Two of these run lengthwise under the holed top of a welding table and carry it between the leg pivots. Datum: the middle of the rail's screw line, on the underside of the top.

- M6 screws come down at 0 and ±355.6 mm; their lock nuts have 14.2 mm flanges. The rail is part of a weldment, so its holes may sit 1 mm out.
- Rows of 16 mm tool holes run 25.4 mm to either side of the screw line and must stay open.
- The end members' inner faces are 419.4 mm from the middle, at both ends.
- Cross members and a pivot lug are welded to its inboard side.
- The legs hold it up about 305 mm either side of the middle and pull outward with 750 N, 45 mm below the datum; a cross member brings 780 N down at the middle. No yielding at 1.5 times that.
- Dry workshop; 4,000 a year.

Between the hole rows there is a strip 34.8 mm wide, and whatever lies against the top has to fit in it. Rolled angle 30 x 30 x 3 does, and its upright gives the cross members and lug a face to weld to.

The screws sit 16 mm from the heel. That leaves 13 mm to the inside of the upright, so a 14.2 mm nut flange clears the 5 mm root radius by 0.9 mm. The heel then stops 1.4 mm short of the outer hole row.

At the middle, 780 x 610 / 4 gives 119 N·m, and the legs' pull adds 750 x 35 = 26 N·m. Over 645 mm³ at the screw hole, with the tension, that is about 230 MPa, and 345 at 1.5 times, so the angle is S355.

It is sawn square to 838.8 mm to meet the end members. The three 9 mm holes give each M6 screw 1.5 mm of float every way.

The model, in CadQuery:

```python
"""Side rail, drawn upside down: the face that lies against the top is on z = 0.

The heel runs along the x axis, so the screw line is at y = 16.
"""

import cadquery as cq

GRID = 50.8
ANGLE = 30
ANGLE_T, GAUGE = 3, 16  # the gauge runs from the heel to the screws
RAIL_HOLE = 9  # the welded frame floats on its screws, under flange nuts
SIDE_SCREWS = (-7 * GRID, 0, 7 * GRID)
END_X = 8 * GRID
SIDE_L = 2 * (END_X + GAUGE - ANGLE_T)  # the upright legs meet in open corner joints
length = SIDE_L
screws = SIDE_SCREWS

rail = (
    cq.Workplane("YZ")
    .polyline(
        [
            (0, 0),
            (ANGLE, 0),
            (ANGLE, ANGLE_T),
            (ANGLE_T, ANGLE_T),
            (ANGLE_T, ANGLE),
            (0, ANGLE),
        ]
    )
    .close()
    .extrude(length / 2, both=True)
    .copyWorkplane(cq.Workplane("XY", origin=(0, 0, ANGLE_T)))
    .pushPoints([(x, GAUGE) for x in screws])
    .hole(RAIL_HOLE)
)

result = rail
```
